- The piece ties two neighbouring legs together near the floor, along the side of a welded machine frame.
- Legs: 80 mm square tube, 1105 mm apart between axes. Both ends are welded to them.
- Its outer face lies flush with the legs' outer faces, and its underside with their lower ends. The crosswise members at the same level are 80 mm high.
- On two of the six, a 30 mm square tube that carries covers is welded to the outer face, 65 mm from one end. Its axis lies 4 mm below the top of the piece, so its upper 11 mm stand above the piece, and only the part below is welded.
- Load: a heavy gantry speeds up and brakes along the frame, which puts up to 80 N m of upright bending into each end.
- The frame is powder-coated after welding.
- 360 a year.

Between the legs there is 1105 - 80 = 1025 mm, and that is the sawn length. The bending is upright, so the steel belongs in the height: a rectangular S235 tube, 80 mm high to match the crosswise members, 40 mm wide, 2 mm wall. Its section modulus is about 9300 mm³, so 80 N m gives 9 MPa. A full 80 mm square would add weight where nothing bends it.

With both ends welded shut, the air inside would blow through the last of the weld and expand again in the coating oven. One 4.5 mm hole in the middle of the lower wall vents it, out of sight. There is nothing else to machine, and the piece has no left or right.

The part in build123d (millimetres):

```python
"""Plinth sill."""

from build123d import *

EX, EY, EZ = Vector(1, 0, 0), Vector(0, 1, 0), Vector(0, 0, 1)
CLEAR = {3: 3.4, 4: 4.5, 5: 5.5, 6: 6.6, 8: 9, 10: 11, 14: 15.5, 16: 18}
TUBE = 80
LIGHT_WALL = 2
SILL_W = 40
BAY = 1105


def facing(at, way):
    return Plane(at, z_dir=way).location


def rods(d, starts, way, length, mode=Mode.ADD):
    with Locations([facing(at, way) for at in starts]):
        Cylinder(d / 2, length, align=(Align.CENTER, Align.CENTER, Align.MIN), mode=mode)


def holes(d, starts, way, depth):
    rods(d, starts, way, depth, Mode.SUBTRACT)


def prism(sketch, axis, limits, mode=Mode.ADD):
    """Extrudes a sketch of (y, z), (x, z) or (x, y) between two limits on the third axis; one number is a width about zero."""
    low, high = sorted(limits) if isinstance(limits, (tuple, list)) else (-limits / 2, limits / 2)
    plane, way = {"X": (Plane.YZ, EX), "Y": (Plane.XZ, EY), "Z": (Plane.XY, EZ)}[axis]
    extrude(sketch.moved(Pos(way * low) * plane.location), amount=high - low, dir=way, mode=mode)


def box_section(w, h, wall):
    with BuildSketch() as section:
        RectangleRounded(w, h, 2 * wall)
        RectangleRounded(w - 2 * wall, h - 2 * wall, wall, mode=Mode.SUBTRACT)
    return section.sketch


with BuildPart() as sill:
    prism(box_section(SILL_W, TUBE, LIGHT_WALL), "Y", BAY - TUBE)
    holes(CLEAR[4], [(0, 0, 0)], -EZ, TUBE)  # vent

result = sill.part
```
